- Feeds ±5.5 kV, 0.11 mA at most, to six emitters inside the air duct of a plastic bar.
- Datum: mid-length of the 342 mm duct (x = 0) and the duct's ceiling.
- Emitters: springs, 5.2 mm across, press up from below at x ±25, ±75 and ±125 with 15 N each, 19 N while one is changed. They are pulled away and put back from below.
- Duct: a slot under the ceiling, 9.1 mm wide and 1.1 mm high, open below over 6.4 mm. The part goes in from the duct's end.
- Terminal: an M3 stud comes through the roof at x 135, reaches 3.5 mm below the ceiling, and must pull the part up tight.
- There is other metal at both ends of the duct; keep 25 mm away.
- Clean dry air and some ozone.
- 5,000 bars a year, one each.

The springs need only a flat, clean face to bear on, so one strip replaces six wired contacts. It is stamped from stainless 304, which stays bright in air with ozone, and electropolished, because a burr would start corona.

At 8 mm wide it slides in the slot yet rests on 0.8 mm of ledge each side when no spring holds it up. The 0.76 mm thickness leaves 0.34 mm of play in height. It is 280 mm long: it passes the last spring and the terminal, and ends 31 mm short of the duct's ends. The corners are rounded by 3 mm.

The plate alone would give an M3 thread only 1.5 turns. A collar drawn 0.9 mm downward makes it 1.66 mm, or 3.3 turns, without a loose nut in the duct. The top face stays flat against the ceiling.

CAD program (FreeCAD, mm):

```python
"""HV bus. A flat strip for the springs to bear on, with a drawn and tapped collar for the terminal's stud.

Drawn upside down: z = 0 is the face against the duct's ceiling, and +Z points down in the bar.
"""

import FreeCAD as App
import Part
from FreeCAD import Vector

BUS_L = 280
BUS_W = 8
BUS_T = 0.76
BUS_COLLAR = 0.9
FEED_X = 135
STUD_D = 3

strip = Part.makeBox(BUS_L, BUS_W, BUS_T, Vector(-BUS_L / 2, -BUS_W / 2, 0))
corners = [e for e in strip.Edges if abs(e.CenterOfMass.z - BUS_T / 2) < 0.01]
strip = strip.makeFillet(3, corners)

collar = Part.makeCylinder((STUD_D + BUS_T) / 2, BUS_T + BUS_COLLAR, Vector(FEED_X, 0, 0))
hole = Part.makeCylinder(STUD_D / 2, BUS_T + BUS_COLLAR + 2, Vector(FEED_X, 0, -1))
bus = strip.fuse(collar).cut(hole).removeSplitter()

result = bus
Part.show(result)
```
